- Cross piece of a small motor-driven press. It ties two upright side plates together, carries the motor and guides the press's two rods.
- Datum: press axis at x = 0, y = 0; underside at z = 0.
- Side plates: inner faces at x = ±51, 6 mm thick. At z = 5 they have 4.5 mm screw holes at y = ±46 and reamed 6 mm holes at y = ±30, for pins 16 long.
- Motor, against the underside: 22 mm boss on the axis, four M3 threads on a 31 mm square.
- Two ball bushes, put in from above at y = ±44: 19 mm body, 40 mm flange, four M4 screws on a 29 mm circle, at 45° to the axes.
- Load: the motor pushes up with at most 260 N.
- Dry, indoors. 300 a year.

The bushes set the length: their flanges reach y = ±64, so 132 mm leaves 2 mm beyond each. The side plates set the 102 mm width.

Strength hardly matters. Across the middle, the three large bores leave 71.6 mm of metal. With 10 mm thickness the stress is 260 × 102 / 4 / (71.6 × 10² / 6) = 5.6 MPa. The edges decide the thickness: a 6 mm pin in the end of a 10 mm plate has 2 mm of wall above and below, and in a 6 mm plate it would have none.

I laser-cut it from 6061 plate and mill both ends, because they set the distance between the side plates. The end threads are M4, 12 deep, and the pin holes are reamed 11 deep. The bush seats are reamed to 19, and the motor's boss gets 0.4 mm of play. As the motor pushes against the underside, its screws don't carry the press force.

CAD program (build123d, mm):

```python
"""Bridge."""

from build123d import *

PLATE = 6
THICK = 10
PITCH = {3: 0.5, 4: 0.7, 5: 0.8, 8: 1, 10: 1}  # M8 and M10 are fine threads
CLEAR = {3: 3.4, 4: 4.5, 5: 5.5}
DOWEL_D, DOWEL_L = 6, 16
INNER = 51
MOTOR_HOLES = 31
MOTOR_BOSS = 22
ROD_Y = (-44, 44)
BUSH_D = 19
BUSH_HOLES = 29
BRIDGE_L = 132
BRIDGE_SCREW_Y = (-46, 46)
BRIDGE_DOWEL_Y = (-30, 30)
X, Y, Z = Vector(1, 0, 0), Vector(0, 1, 0), Vector(0, 0, 1)
SIDES, ORIGIN = (-1, 1), [(0, 0)]
HIGH = (Align.CENTER, Align.CENTER, Align.MAX)


def on(x, y, z, out=Z, along=None):
    """A place whose z axis points along out."""
    return Location(Plane((x, y, z), x_dir=along or (Y if abs(out.X) else X), z_dir=out))


def square(pitch):
    return [(x * pitch / 2, y * pitch / 2) for x in SIDES for y in SIDES]


def ring(d, start=0):
    return [tuple(Vector(d / 2, 0).rotate(Axis.Z, start + 90 * k))[:2] for k in range(4)]


def slab(w, h, t, r=0, at=(0, 0), z=0, mode=Mode.ADD):
    """A rectangle with corners of radius r, extruded up from z."""
    with BuildSketch(Plane((*at, z))) as outline:
        RectangleRounded(w, h, r) if r else Rectangle(w, h)
    extrude(outline.sketch, t, mode=mode)


def holes(d, points):
    """Through holes along z."""
    with Locations(*points):
        Cylinder(d / 2, 500, mode=Mode.SUBTRACT)


def bores(d, depth, places):
    with Locations(*places):
        Cylinder(d / 2, depth, align=HIGH, mode=Mode.SUBTRACT)


def taps(m, depth, places):
    """Blind threads, with the tap drill three pitches deeper."""
    bores(m, depth, places)
    bores(m - PITCH[m], depth + 3 * PITCH[m], places)


def reams(d, depth, places):
    """Blind reamed holes, drilled half a millimetre deeper."""
    bores(d, depth, places)
    bores(d - 0.2, depth + 0.5, places)


def edge_holes(screws, dowels=()):
    """M4 threads and dowel holes by which a cross plate is fixed between the side plates."""
    taps(4, 12, [on(s * INNER, y, THICK / 2, X * s) for s in SIDES for y in screws])
    if dowels:
        reams(DOWEL_D, DOWEL_L - PLATE + 1, [on(s * INNER, y, THICK / 2, X * s) for s in SIDES for y in dowels])


BUSH_SCREWS = [(x, y + rod) for rod in ROD_Y for x, y in ring(BUSH_HOLES, 45)]

with BuildPart() as bridge:
    slab(2 * INNER, BRIDGE_L, THICK)
    holes(MOTOR_BOSS + 0.4, ORIGIN)
    holes(CLEAR[3], square(MOTOR_HOLES))
    holes(BUSH_D, [(0, y) for y in ROD_Y])
    holes(4, BUSH_SCREWS)
    edge_holes(BRIDGE_SCREW_Y, BRIDGE_DOWEL_Y)

result = bridge.part
```
